The wheels of a field rover carry 8 x 2.50-4 tyres with tubes on a 4 inch bead seat, and each rim is split at the tyre's middle so that the tyre goes on without levers; this is the outer half, 200 a year, and it also lets the bent valve out. It centres on a 28 mm hub pilot and is clamped, with the inner half, by four M6 on a 46 mm circle, while four M4 on a 72 mm circle hold the halves together when the wheel is off. The valve leaves through the bead seat 9 mm from the split, and the wheel passes 20 N m of drive torque in mud and wet soil.

A round dish with a flared edge, 200 times a year, suits spinning: one mandrel, and no press tool. I use 1.5 mm DC01 steel, drilled after forming and powder-coated.

The disc stays flat right out to the bead seat. The two halves then meet without a gap and make a closed bed for the tube. From there the wall runs out almost straight as the seat, about 102 mm across where the bead sits, and flares to about 121 mm to hold it. The bends have a 2 mm inner radius.

The bore is 28.4 mm, an easy fit on the pilot. Each M6 passes 20 N m / (4 × 23 mm) = 217 N, only 24 MPa on the edge of its hole even if this half took it all. The screw holes are 6.6 and 4.5 mm, and an 8 mm hole through the seat takes the valve.

One hazard stands. At 2 bar, say, the tyre pushes the halves apart with about 2 kN, and they can fly apart if the M4 screws are undone with the air still in. So the outside of the disc carries a label, between two of the M4 holes, that says "DEFLATE FIRST" in 3 mm letters. It is laminated polyester, 36 x 6 mm, and is stuck on after the powder coat. I put it opposite the valve, since the stem would hide it on the valve's own side.

The part in build123d (millimetres):

```python
"""Rim half. The outer half, with the valve's hole."""

from math import cos, radians, sin
from build123d import *

THIN = 1.5
RIM_INSIDE = [(0, 1.5), (48.8, 1.5), (49.5, 19), (57, 22), (59, 26)]  # 4 inch bead seat; the halves meet flat, and so make a closed bed for the tube
RIM_BEND, RIM_BORE, WHEEL_PCD, RIM_PCD = 2, 28.4, 46, 72
VALVE_R = 40.5
VALVE_Z = 9
VALVE_HOLE = 8
CLEAR = {3: 3.4, 4: 4.5, 5: 5.5, 6: 6.6}
X = Vector(1, 0, 0)
Z = Vector(0, 0, 1)
CUT = Mode.SUBTRACT
ON_BASE = (Align.CENTER, Align.CENTER, Align.MIN)


def facing(at, way, across=None):
    """A place whose z points along way."""
    return Location(Plane(origin=at, z_dir=way, x_dir=across))


def polar(r, angle):
    return (r * cos(radians(angle)), r * sin(radians(angle)))


def bolt_circle(d, count, start=0):
    return [polar(d / 2, start + 360 * k / count) for k in range(count)]


def pegs(points, way, d, length, mode=Mode.ADD):
    """Cylinders that start at the points and run along way."""
    with Locations(*[facing(point, way) for point in points]):
        Cylinder(d / 2, length, align=ON_BASE, mode=mode)


def holes(points, way, d, depth):
    pegs(points, way, d, depth, CUT)


def on(z, points):
    return [(x, y, z) for x, y in points]


def folded(plane, points, thickness, radius=None):
    """The section of a bent strip: points follow one face, and the metal lies to their left."""
    radius, face = radius or thickness, [Vector(*point) for point in points]
    ways = [(b - a).normalized() for a, b in zip(face, face[1:])]
    lefts = [Z.cross(way) for way in ways]
    back = [p + (a + b) * (thickness / (1 + a.dot(b))) for p, a, b in zip(face, lefts[:1] + lefts, lefts + lefts[-1:])]
    with BuildSketch(plane) as sketch:
        with BuildLine():
            Polyline(*face, *back[::-1], close=True)
        make_face()
        for k, (a, b) in enumerate(zip(ways, ways[1:]), 1):
            inner, outer = (back[k], face[k]) if a.cross(b).Z > 0 else (face[k], back[k])
            fillet(sketch.vertices().sort_by_distance(inner)[0], radius)
            fillet(sketch.vertices().sort_by_distance(outer)[0], radius + thickness)
    return sketch.sketch


WHEEL_HOLES = bolt_circle(WHEEL_PCD, 4, 45)
RIM_HOLES = bolt_circle(RIM_PCD, 4, 45)  # these keep the rim's halves together when the wheel is off


def rim_section():
    return folded(Plane.XZ, [(RIM_BORE / 2, THIN), *RIM_INSIDE[1:]][::-1], THIN, RIM_BEND)


def make_inner_rim_half():
    with BuildPart() as rim:
        revolve(rim_section(), Axis.Z)
        holes(on(0, WHEEL_HOLES), Z, CLEAR[6], THIN)
        holes(on(0, RIM_HOLES), Z, CLEAR[4], THIN)
    return rim.part


with BuildPart() as rim:
    add(make_inner_rim_half())
    holes([(VALVE_R, 0, VALVE_Z)], X, VALVE_HOLE, 14)

# After coating, the label "DEFLATE FIRST" is stuck on the disc's outside, z = THIN, with its middle at x = -RIM_PCD / 2, opposite the valve
result = rim.part
```
